A pressure cell must be held down in its steel housing without anything turning on it, and the same piece carries the electronics. The housing's flat top is the datum; it has M2.5 holes tapped 4.5 mm deep on radius 18.4 at 0°, 125° and 235°. Flush with it lies the plastic ring to be pressed, 32.1 mm outside and 26.4 mm bore, which pushes back with up to 300 N. Three standoffs with M2.5 studs, 6 mm long, stand on radius 15.9 at 60°, 180° and 300°. Contact pins rise through the middle up to radius 12.5. A sheet-metal can of 41.6 mm bore slips over the outside and should be centred by it. Make 2,000 a year.

A flat ring bolted metal to metal pushes straight down, and its depth does not depend on how hard the screws are tightened. Each screw carries about 100 N of the 300 N. Because the tapped holes are unevenly spaced, the ring fits at one angle only, and the standoffs always stand at the same angle to the pins.

The thickness of 6.5 mm takes the whole 6 mm stud and lets an M2.5 x 10 screw reach 3.5 mm into the housing. The outside, 41.3 mm, leaves the can 0.15 mm all round, and the 4.5 mm screw heads end flush with it. The 26.8 mm bore clears the pins by 0.9 mm and still overlaps the plastic ring.

Brass C360 turns and taps easily. Tube saves boring out the middle, and all six holes are drilled in one jig so that their angles agree.

CAD program (FreeCAD, mm):

```python
"""Retainer. Bolted flat on the body: nothing turns on cell or seal, and its standoffs stand at a known angle to the pins."""

import FreeCAD as App
import Part
from FreeCAD import Vector

EDGE = 0.3
RETAINER_D, RETAINER_BORE, RETAINER_T = 41.3, 26.8, 6.5
BOLT_R = 18.4
BOLT_ANGLES = (0, 125, 235)
THREAD_D = 2.5
THREAD_SINK = 3
CLEAR_HOLE = 2.7
POST_R = 15.9
POST_COUNT = 3


def polar(radius, angle):
    return App.Rotation(Vector(0, 0, 1), angle).multVec(Vector(radius, 0, 0))


POSTS = [polar(POST_R, 180 + i * 360 / POST_COUNT) for i in range(POST_COUNT)]
BOLTS = [polar(BOLT_R, angle) for angle in BOLT_ANGLES]

retainer = Part.makeCylinder(RETAINER_D / 2, RETAINER_T)
rims = [e for e in retainer.Edges if isinstance(e.Curve, Part.Circle)]
retainer = retainer.makeChamfer(EDGE, rims)

holes = [Part.makeCylinder(RETAINER_BORE / 2, RETAINER_T)]
sink_depth = (THREAD_SINK - THREAD_D) / 2  # 90 degree countersink
for post in POSTS:
    holes.append(Part.makeCylinder(THREAD_D / 2, RETAINER_T, post))
    holes.append(Part.makeCone(THREAD_D / 2, THREAD_SINK / 2, sink_depth,
                               post + Vector(0, 0, RETAINER_T - sink_depth)))
for bolt in BOLTS:
    holes.append(Part.makeCylinder(CLEAR_HOLE / 2, RETAINER_T, bolt))

result = retainer.cut(holes).removeSplitter()
Part.show(result)
```
